Behind the front cover of a robot truck, an upright on each side of the doorway holds the door and the plastic hood.

The upright stands between two horizontal steel plates, with faces at z = 0 and z = 1,055 mm. Its front face supports the hood's 3 mm skin. M4 screws enter that face on one vertical line: the door's at z = 70, 545 and 1,020 mm, and the hood's at z = 300 and 790 mm. There is no access for nuts behind them.

A steel battery shelf, from z = 410 to 420 mm, is cut out to suit the upright and joined to it. Allow 230 N from the shelf. The space is 50 mm wide and 45 mm deep. Indoor use; the door comes off for service. 400 a year.

Five screws with no room for nuts call for a wall thick enough to tap. A 30 × 30 × 4 mm square tube in S235 gives an M4 thread 4/0.7 = 5.7 turns, so no inserts are needed.

The tube is sawn to 1,055 mm, drilled and tapped in its front wall only, then welded between the plates and to the shelf. Square ends are enough because both plates are level.

Strength doesn't set the size. The section is about 400 mm², so 230 N gives less than 1 MPa. The flat face does matter: it backs the hood beside the doorway. Between its 6 mm corners the 30 mm tube is flat for 18 mm, which leaves 7 mm of flat beside each screw hole. The door and hood screws share one line, so all five holes are drilled in one clamping.

CAD program (CadQuery, mm):

```python
"""Door post, about the tube's axis, with its front toward -x. The lower plate's face, z = 0 in the brief, is at z = 340 here."""

import cadquery as cq

tube = 30
tube_t = 4
tube_r = 6
frame_t = 5
frame_rib_z = (335, 1395)
door_screw_z = (410, 885, 1360)
hood_screw_z = (640, 1130)


def tube_section(w=tube, h=tube, t=tube_t, r=tube_r):
    bore = cq.Sketch().rect(w - 2 * t, h - 2 * t).vertices().fillet(r - t).reset()
    return cq.Sketch().rect(w, h).vertices().fillet(r).reset().face(bore, mode="s")


def make_door_post():
    post = (
        cq.Workplane("XY", origin=(0, 0, frame_rib_z[0] + frame_t))
        .placeSketch(tube_section())
        .extrude(frame_rib_z[1] - frame_rib_z[0] - frame_t)
    )
    screw_holes = (
        cq.Workplane("YZ", origin=(-tube / 2, 0, 0))
        .pushPoints([(0, z) for z in door_screw_z + hood_screw_z])
        .circle(4 / 2)
        .extrude(tube_t)
    )
    return post.cut(screw_holes)


result = make_door_post()
```
